Needed: the visible outer half of a toy dinosaur's right legs, one shape for front and rear, 400,000 a year.

- Datum: the hip axis at the joint plane with the inner half. x runs to the tail, y up, and depth is outward.
- At the hip, a screw head 3.8 mm across reaches 5.8 mm deep and must be hidden.
- The inner half has two round pegs, 3 mm across and 2.4 long, at (-1.6, 7.1) and (0, -14). They should hold the halves together by friction.
- At (0.5, -33) the inner half has a tube with a 4.2 mm socket, whose floor is 5.5 mm deep. A 2 mm tapping screw comes through it and enters 4.6 mm further.
- A wheel 18 mm across turns on that tube, with its outer face 1.5 mm deep, and stands out below the foot. A coil spring, 8 mm across, 6.2 mm long when free and of 0.74 N/mm, must press on it with 1.1 N.
- The toy may be 80 mm wide, and the joint plane is 23.3 mm from its middle.
- The outside must show no fasteners, and must survive falls from a table.

Everything that fastens this half enters from its hidden side, so the outside stays whole. It is moulded in ABS with a 1.4 mm wall and drawn straight off the joint plane.

The thigh bulges about 8 mm, which leaves roughly 0.8 mm over the hip screw's head. The foot bulges about 12.6 mm, so the toy is 2 × (23.3 + 12.6) = 72 mm wide.

The screw's boss is 4 mm across, starts 5.5 mm deep and enters the socket. It is hollow down to the wall, which limits the sink mark on the foot. Three gussets round it end 6.2 mm deep and seat the spring. That leaves it 4.7 mm long, 1.5 mm short of its free length, which gives the 1.1 N.

The peg holes are hexagons of 2.91 mm across flats. A round peg touches them along six lines, so small errors in size change the grip less than in a round hole. A fine groove along the rim makes the joint look even.

The model, in CadQuery:

```python
"""Right outer leg. The origin is on the hip axis at the joint plane, X runs to the tail and Y up. The half is built toward +Z and mirrored at the end, so its depth runs along -Z."""

import math
import cadquery as cq

DRAFT = 0.6  # degrees, on ribs, bosses and bores
SKIN_DRAFT = 1.5  # degrees, where a shell meets its parting
SHUT_DRAFT = 3  # degrees, in notches and windows, where the mould's halves shut on each other
PLAY = 0.2
SEAM_GROOVE = 0.3, 0.2  # the line where two shells meet: deep, wide
PILOT = 1.5
BOSS = 4  # a screw's boss
PEG_L = 2.4
LEG_WALL = 1.4
LEG_LOBES = [(-0.2, -1, 10.1, 12.1, 8.2, 2.05, 2.3, 1),  # thigh
             (-0.2, -14.5, 9, 10.5, 7.5, 2.3, 2.2, 1.8),  # shin
             (-0.1, -34.5, 12.8, 17.6, 12.8, 2.35, 2.2, 1.8),  # foot
             (-7.8, -36.5, 7, 9.6, 12.4, 2.2, 3.1, 1),  # side toes
             (-9.3, -36.5, 7.7, 10.4, 5, 2.2, 2.6, 0.9)]  # middle toe
SOLE, SOLE_R, SOLE_EDGE = -37, 170, (1.6, 4)  # the sole is rockered; its edge is rounded by so much at the toes and at the heel
FAIRING = -0.4, -34.5, 10.8, 5.8, 10
WHEEL_AT, WHEEL_D, WHEEL_W = (0.5, -33), 18, 3
FOOT_BOSS, DRAG_SPRING_L = 5.5, 4.7  # the screw's well, which is also the wheel's axle, reaches so far into the outer shell
DRAG_SPRING = dict(wire=0.5, outer=8, active_coils=2, free_length=6.2)  # brakes each wheel, so that a loaded foot pushes
LEG_PEGS, LEG_PEG, PEG_PRESS = ((-1.6, 7.1), (0, -14)), 3, 0.09  # places; across; grip


def polar(r, angle):
    return r * math.cos(math.radians(angle)), r * math.sin(math.radians(angle))


LEAN = math.tan(math.radians(SKIN_DRAFT))


def lobe(u, v, h, a, b, c, n, m):
    """A rounded body of half sizes a, b, c. n and m: 2 is an ellipse, more is fuller, less is pointed."""
    p, q, s = abs(u / a) + 1e-9, abs(v / b) + 1e-9, abs(h / c)
    flat = (p**n + q**n) ** (1 / n)
    r = (flat**m + s**m) ** (1 / m)
    return (r - 1) / math.hypot((flat / r) ** (m - 1) * math.hypot((p / flat) ** (n - 1) / a, (q / flat) ** (n - 1) / b), (s / r) ** (m - 1) / c)


def blend(a, b, width):
    """Two forms joined with a fillet."""
    return min(a, b) - max(1 - abs(a - b) / width, 0) ** 3 * width / 6


def trim(a, b, width):
    """What two forms share, with its edge rounded."""
    return -blend(-a, -b, width)


def step(t):
    return (1 + math.tanh(t)) / 2


def reach(form, start, way, wall, guess):
    """How far it is from start along way to the form's surface, or to that of its room."""
    off = lambda t: form(start[0] + way[0] * t, start[1] + way[1] * t, way[2] * t) + wall
    a, fa = guess, off(guess)
    stride = -math.copysign(min(max(1.5 * abs(fa), 0.1), 1), fa)
    b, fb = a + stride, off(a + stride)
    while fa * fb > 0 and b > 0:
        a, fa, b, fb = b, fb, b + stride, off(b + stride)
    while abs(fb) > 2e-4 and abs(b - a) > 1e-4 and fa * fb < 0:
        c = b - fb * (b - a) / (fb - fa)
        fc = off(c)
        a, fa = (b, fb) if fb * fc < 0 else (a, fa / 2)
        b, fb = c, fc
    return b


def stations(count, close=(), end=1.1):
    """Places from -end to end across a skin (its parting is at 1), closer together about each (place, width, gain) of close."""
    fine = [end * (k / 550 - 1) for k in range(1101)]
    run = [0]
    for t in fine[1:]:
        run.append(run[-1] + (1 + sum(gain * math.exp(-(((t - at) / width) ** 2)) for at, width, gain in close)) / (1 + t * t / 2))
    places, i = [], 1
    for k in range(count):
        s = run[-1] * k / (count - 1)
        while i < 1100 and run[i] <= s:
            i += 1
        places.append(fine[i] - (run[i] - s) / (run[i] - run[i - 1]) * end / 550)
    return places


def skin(form, middle, along, across, wall=0, spread=(0, 0), floor=0):
    """The solid of a form from Z = floor up: a loft through sections that fan out from middle, one at each place of across."""
    sections, far = [], 3
    for v in across:
        points, lengths = [], []
        for u in along:
            s = 1 + u * u + v * v
            way = 2 * u / s, 2 * v / s, (2 - s) / s
            start = middle[0] + spread[0] * way[0], middle[1] + spread[1] * way[1]
            t = reach(form, start, way, wall, lengths[-1] if lengths else far)
            lengths.append(t)
            points.append(cq.Vector(start[0] + way[0] * t, start[1] + way[1] * t, way[2] * t))
        far = lengths[0]
        sections.append(cq.Wire.assembleEdges([cq.Edge.makeSpline(points, parameters=along)]))
    surface = cq.Solid.makeLoft(sections).Faces()[0]
    block = cq.Solid.makeBox(200, 200, 100, cq.Vector(middle[0] - 100, middle[1] - 100, floor))
    return cq.Workplane(obj=min(block.split(surface).Solids(), key=lambda half: len(half.Faces())))


def outline(form, middle, wall, z, count=160, spread=(0, 0)):
    """The line in which a form, less wall, meets its parting, drawn at height z."""
    points, t = [], 3
    for k in range(count):
        du, dv = polar(1, 360 * k / count + 90)
        start = middle[0] + spread[0] * du, middle[1] + spread[1] * dv
        t = reach(form, start, (du, dv, 0), wall, t)
        points.append(cq.Vector(start[0] + du * t, start[1] + dv * t, z))
    return cq.Wire.assembleEdges([cq.Edge.makeSpline(points, periodic=True)])


def seam_groove(form, middle, spread):
    """What a shell loses along its rim, so that the seam shows as an even line."""
    deep, wide = SEAM_GROOVE
    core = cq.Solid.extrudeLinear(outline(form, middle, deep, -1, 240, spread), [], cq.Vector(0, 0, wide + 1))
    return cq.Workplane("XY", origin=(*middle, -1)).rect(200, 200).extrude(wide + 1).cut(cq.Workplane(obj=core))


def leg_form(x, z, h):
    d = 99
    for cx, cz, a, b, c, n, m, width in LEG_LOBES:
        d = blend(d, lobe(x - cx, z - cz, h, a, b, c, n, m), width)
    fx, fz, a, b, c = FAIRING
    toes, heel = SOLE_EDGE
    d = trim(d, SOLE + x * x / (2 * SOLE_R) - z, toes + (heel - toes) * step((x - 7) / 3))
    return blend(d, lobe(x - fx, z - fz, h, a, b, c, 2, 2), 0.6) + LEAN * h


def leg_skin(wall=0):
    """The outer half of a leg, bulging toward +Z."""
    if wall:
        along, across = stations(40, end=1.2), stations(70, end=1.2)
    else:
        along, across = stations(110, [(-0.55, 0.4, 1.4)]), stations(150, [(-0.6, 0.3, 2)])
    return skin(leg_form, (-0.5, -15), along, across, wall, spread=(3, 17), floor=-wall / 10)


def pin(d, root, tip, draft=DRAFT):
    """A round boss or bore along Z."""
    foot = d / 2 + abs(tip - root) * math.tan(math.radians(draft))
    return (
        cq.Workplane("XZ")
        .polyline([(0, root), (foot, root), (d / 2, tip), (0, tip)])
        .close()
        .revolve(360, (0, 0), (0, 1))
    )


def rib(x0, x1, y0, y1, root, tip):
    """A wall from x0 to x1 and y0 to y1, along Z."""
    grow = abs(tip - root) * math.tan(math.radians(DRAFT))
    return (
        cq.Workplane("XY", origin=((x0 + x1) / 2, (y0 + y1) / 2, tip))
        .rect(x1 - x0, y1 - y0)
        .workplane(offset=root - tip)
        .rect(x1 - x0 + 2 * grow, y1 - y0 + 2 * grow)
        .loft(ruled=True)
    )


def hollow_boss(wall, face, outer=BOSS, bore=PILOT + 0.1):
    """A boss from face to the wall, to be cut from a shell's room: its bore then ends at the wall's level."""
    return pin(outer, wall, face).cut(pin(bore, wall, face, draft=-DRAFT))


def wheel_slot():
    slot = pin(WHEEL_D + 4 * PLAY, -1, WHEEL_W / 2 + 1.5 * PLAY, draft=SHUT_DRAFT)
    return slot.cut(pin(10.4, -1, 3, draft=0)).translate((*WHEEL_AT, 0))


def make_left_outer_leg():
    """The outer shell has the screw's boss, whose gussets seat the drag spring."""
    wall = 15
    room = leg_skin(LEG_WALL)
    gusset = rib(PILOT, DRAG_SPRING["outer"] / 2 + 0.3, -0.45, 0.45, wall, WHEEL_W / 2 + DRAG_SPRING_L)
    for angle in (90, 210, 330):
        room = room.cut(gusset.rotate((0, 0, 0), (0, 0, 1), angle).translate((*WHEEL_AT, 0)))
    room = room.cut(hollow_boss(wall, FOOT_BOSS).translate((*WHEEL_AT, 0)))
    peg_boss = hollow_boss(wall, 0, LEG_PEG + 2.2, LEG_PEG - 0.4)
    for at in LEG_PEGS:
        room = room.cut(peg_boss.translate((*at, 0)))

    # grips its round peg along six lines
    peg_holes = (
        cq.Workplane("XY")
        .pushPoints(LEG_PEGS)
        .polygon(6, 2 * (LEG_PEG - PEG_PRESS) / math.sqrt(3))
        .extrude(PEG_L + 0.3)
    )
    return (
        leg_skin()
        .cut(room)
        .cut(wheel_slot())
        .cut(seam_groove(leg_form, (-0.5, -15), spread=(3, 17)))
        .cut(peg_holes)
    )


part = make_left_outer_leg()

result = part.mirror("XY")
```
